Two displacers in a cryocooler move as one, and this link hangs the small cold one from the large one, closes its top and lets helium into it. Take the small displacer's top face as datum. Below it is an 18 mm bore with a 3 mm cross pin 11.5 mm down and, from 16 mm down, the regenerator, bismuth shot under a porous bronze disc, which the link must hold in; a ring seal, 22 mm inside and 6 mm high, sits round the outside just below the datum and must be kept from sliding off. The cylinder there is 26 mm. The large displacer's underside is 26 mm above the datum, with a socket 16 mm across and 16 mm deep and a 5 mm cross pin at 34 mm. Their cylinders may be slightly out of line. Gas enters from the space between the displacers. The pull is at most 320 N, between 15 and 80 K. One per pump, 400 a year.

Misaligned cylinders would make a rigid link rub, so the upper joint is loose: a 15.7 mm shank in the 16 mm socket, and a 5.1 mm hole on the 5 mm pin. The lower joint is close, a 17.9 mm plug 16 mm long in the 18 mm bore, held by the 3 mm pin.

Between them a collar 25 mm across and 6 mm high covers the ring seal and clears the cylinder by 0.5 mm a side. The shank ends at 41 mm, 1 mm short of the socket's floor.

Gas enters by a 5 mm cross hole at 14 mm, in the open space above the collar, and goes down an 8 mm bore. The bore stops at 19 mm, so the shank is solid at the upper pin.

Stress is only about 3 MPa at 320 N. 304 is chosen because it stays tough in the cold and conducts little heat between the stages. It is turned from bar and cross-drilled.

The part in FreeCAD (millimetres):

```python
"""Trunnion. Plugs the second displacer and hangs it, free to align, from the first."""

import FreeCAD as App
import Part
from FreeCAD import Vector

LEAD_IN = 1
BRAZE_GAP = 0.1
STATION_1_Z = 250
STATION_1_FLOOR = 12
STATION_2_Z = 90
STATION_2_T = 8
FLOOR_1_Z, FLOOR_2_Z = STATION_1_Z + STATION_1_FLOOR, STATION_2_Z + STATION_2_T
FIRST_GAP = 1
SECOND_GAP = 2
FIRST_Z = FLOOR_1_Z + FIRST_GAP
GAS_HOLE = 5
SECOND_Z = FLOOR_2_Z + SECOND_GAP
SECOND_L = 137
SECOND_BORE = 18
SECOND_PORT = 8
LINK_Z, LINK_D, LINK_L, LINK_COLLAR_D, LINK_COLLAR, LINK_PORT = SECOND_Z + SECOND_L, 16, 41, 25, 6, 14
LINK_PIN = 8
LINK_DOWEL = 5
LINK_PLAY = 0.3
LINK_SPIGOT = 16
SECOND_PIN = 11.5
SECOND_DOWEL = 3
UP = Vector(0, 0, 1)
X = Vector(1, 0, 0)


def disc(d, z0, z1):
    return Part.makeCylinder(d / 2, z1 - z0, UP * z0)


def hole(place, d, depth, along=UP):
    return Part.makeCylinder(d / 2, depth, place, along)


def rims(p, *places):
    """The round edges about z at these (diameter, height)."""
    return [e for e in p.Edges if isinstance(e.Curve, Part.Circle) for d, z in places
            if abs(2 * e.Curve.Radius - d) < 0.001 and (e.Curve.Center - UP * z).Length < 0.001]


p = disc(LINK_COLLAR_D, 0, LINK_COLLAR).multiFuse([
    disc(LINK_D - LINK_PLAY, LINK_COLLAR, LINK_L),
    disc(SECOND_BORE - BRAZE_GAP, -LINK_SPIGOT, 0),
]).removeSplitter()
p = p.cut(disc(SECOND_PORT, -LINK_SPIGOT, LINK_PORT + GAS_HOLE))
p = p.makeChamfer(LEAD_IN, rims(p, (LINK_D - LINK_PLAY, LINK_L), (LINK_COLLAR_D, LINK_COLLAR)))
p = p.cut(hole(Vector(-LINK_D, 0, -SECOND_PIN), SECOND_DOWEL, 2 * LINK_D, X))
p = p.cut(hole(Vector(-LINK_D, 0, LINK_PORT), GAS_HOLE, 2 * LINK_D, X))
p = p.cut(hole(Vector(-LINK_D, 0, FIRST_Z + LINK_PIN - LINK_Z), LINK_DOWEL + BRAZE_GAP, 2 * LINK_D, X))

result = p
Part.show(result)
```
